We need a lid for the upright head of a benchtop tester, 150 a year. It closes the top of the body, holds the front cover's upper end and keeps fingertips off a toothed belt.

Zero is the body's top, its middle, and the inner face of its back wall. The body is 100 mm wide, from 5 mm behind to 37 mm ahead, with M3 threads at x ±46, 33 mm ahead and 1 mm behind. A motor box's roof begins 5.3 mm behind; its sides lie against the body's sides from 17 mm ahead and rise past the body's top, so the lid may be no wider than the body. The front cover is 78 mm wide; its inner face is 48.5 mm ahead, flat for 27 mm each side of the middle, with M3 screws at x ±15, 4 mm up.

Beside the cover run open slots 8.5 mm wide. Behind them the belt lies 4.5 to 13.5 mm below the body's top, and its pulley reaches 38 mm ahead. A carriage rises to 33 mm below. The lid carries only a leaning hand.

The lid's thickness comes from the cover's screws: they enter its front edge, and 8 mm leaves 2.5 mm of metal above and below an M3 thread. The outline follows the body, then steps forward in a nose to meet the cover's inner face at 48.5 mm. Four M3 heads sink 3.5 mm into the top.

A fingertip in the slots could still touch the belt from the front. So a skirt, 76 mm wide and 3 mm thick, hangs 16 mm down just ahead of the pulley, with 1 mm between them. It ends 2.5 mm below the belt and 17 mm above the carriage's highest place.

I mill plate and skirt from one piece of 6061. That turns much of a 24 mm blank into chips, but a guard that is part of the lid cannot be left off after a belt change.

The model, in CadQuery:

```python
"""Top plate."""

import cadquery as cq

BOTH = (-1, 1)
PITCH = {3: 0.5, 4: 0.7, 5: 0.8, 6: 1, 8: 1.25}
CORE = {3: 2.5, 4: 3.3, 5: 4.2, 6: 5, 8: 6.8}
CLEAR = {3: 3.4, 4: 4.5, 5: 5.5, 6: 6.6, 8: 9}
HEAD_ROOM = {3: 6, 4: 7.5, 5: 9.5, 6: 11}
BLOCK_SINK = 3.5
HEAD_W = 100
HEAD_PLATE = 8
HEAD_WALL = 5
HEAD_SCREW_X = 46
HEAD_SCREW_YS = (-33, 1)
HEAD_NOSE = 41
Z_COVER_W = 78
Z_COVER_FLAT = 54
Z_COVER_Y = -51
Z_COVER_T = 2.5
Z_COVER_SCREW = 15
BELT_GUARD = 76, (-42, -39), 16  # the top plate's skirt keeps fingertips from the belt


def block(x, y, z):
    size = x[1] - x[0], y[1] - y[0], z[1] - z[0]
    return cq.Workplane("XY", origin=(x[0], y[0], z[0])).box(*size, centered=False)


def upright(plate, corners):
    """The plate's vertical edges at these corners."""
    return plate.edges("|Z").filter(
        lambda e: any(abs(e.Center().x - x) < 0.01 and abs(e.Center().y - y) < 0.01 for x, y in corners)
    )


HEAD_SCREWS = [(s * HEAD_SCREW_X, y) for s in BOTH for y in HEAD_SCREW_YS]


def head_plate():
    """Closes an end of the Z body and carries the cover on its nose."""
    nose, half = Z_COVER_Y + Z_COVER_T, HEAD_W / 2
    right = [(Z_COVER_FLAT / 2 - 1, nose), (Z_COVER_W / 2 + 1.5, -HEAD_NOSE), (half, -HEAD_NOSE), (half, HEAD_WALL)]
    plate = cq.Workplane("XY").polyline(right + [(-x, y) for x, y in right[::-1]]).close().extrude(HEAD_PLATE)
    plate = upright(plate, [(s * right[1][0], -HEAD_NOSE) for s in BOTH]).fillet(7.5)
    plate = upright(plate, [(s * half, -HEAD_NOSE) for s in BOTH]).fillet(4)
    return (
        plate.faces(">Z")
        .workplane(origin=(0, 0, 0))
        .pushPoints(HEAD_SCREWS)
        .cboreHole(CLEAR[3], HEAD_ROOM[3], BLOCK_SINK)
        # Blind tapped holes, drilled two pitches deeper than their thread.
        .faces("<Y")
        .workplane(origin=(0, 0, HEAD_PLATE / 2))
        .pushPoints([(s * Z_COVER_SCREW, 0) for s in BOTH])
        .cboreHole(CORE[3], 3, 7, depth=7 + 2 * PITCH[3])
    )


guard = block((-BELT_GUARD[0] / 2, BELT_GUARD[0] / 2), BELT_GUARD[1], (-BELT_GUARD[2], 0))

result = head_plate().union(guard)
```
